When a robot mower runs into something, its sliding bumper first moves 3.5 mm against light springs and then needs a soft stop for the last 4.5 mm, before hard end stops take the rest of a shove of up to 350 N; this part is that soft stop. It lies in a pocket 25 mm wide and 16.4 mm long, with 8.3 mm of height between two support ribs 1.2 mm high and the plate that slides above, which has 0.3 mm of play downward until it rests on the pocket's rim, and a tab 12.4 mm wide pushes on it through a 14 mm opening in the pocket's front, starting 3.5 mm away from it. The pocket is open to rain, dust and frost, the blow comes many times a day, and the maker needs 60,000 a year.

Rubber changes shape but hardly its volume, so a block that filled the pocket would act almost like a solid stop. This one tapers from 25 mm at the back to 18 mm at the front. The two wedges beside it leave 3.5 × 16 × 7 = 392 mm³ to bulge into, besides the space above it and between the support ribs.

The wide back places it in the pocket. The 18 mm front is still wider than the 14 mm opening, so it cannot slip out toward the tab. It is 16 mm long, so 4.5 mm of travel squeezes it by 28 %. The hard stops then take the rest of the shove. How steeply its force rises has to be tested.

It is 7 ± 0.5 mm thick. At 8 mm it would leave 0.3 mm under the sliding plate, but nothing once the plate has sunk onto the pocket's rim, and ordinary 8 mm sheet can be about 0.5 mm thicker still. The block would then rub on the plate, and could keep the light springs from pushing the bumper back. At 7 ± 0.5 mm it leaves at least 8 − 7.5 = 0.5 mm. EPDM stands weather and frost. The outline is the same through the thickness, so a steel-rule die cuts it from sheet; the corners are rounded by 1.5 mm.

The model, in build123d:

```python
"""Bumper buffer. x runs forward from the mower's rear axle, so the wide back is at x = 378; the underside is at z = 0."""

from build123d import *

BUFFER = [(378, -12.5, 1.5), (394, -9, 1.5), (394, 9, 1.5), (378, 12.5, 1.5)]
BUFFER_T = 7    # ± 0.5, clear of the sliding plate even when that has sunk onto the pocket's rim


def outline(points, plane=Plane.XY):
    """A closed sketch; a third number rounds that corner."""
    with BuildSketch() as sketch:
        Polygon(*[p[:2] for p in points], align=None)
        for p in points:
            if len(p) > 2 and p[2]:
                fillet(sketch.vertices().sort_by_distance(p[:2])[0], p[2])
    face = sketch.face()
    return plane * (face if face.normal_at().Z > 0 else -face)


with BuildPart() as buffer:
    extrude(outline(BUFFER), BUFFER_T)

result = buffer.part
```
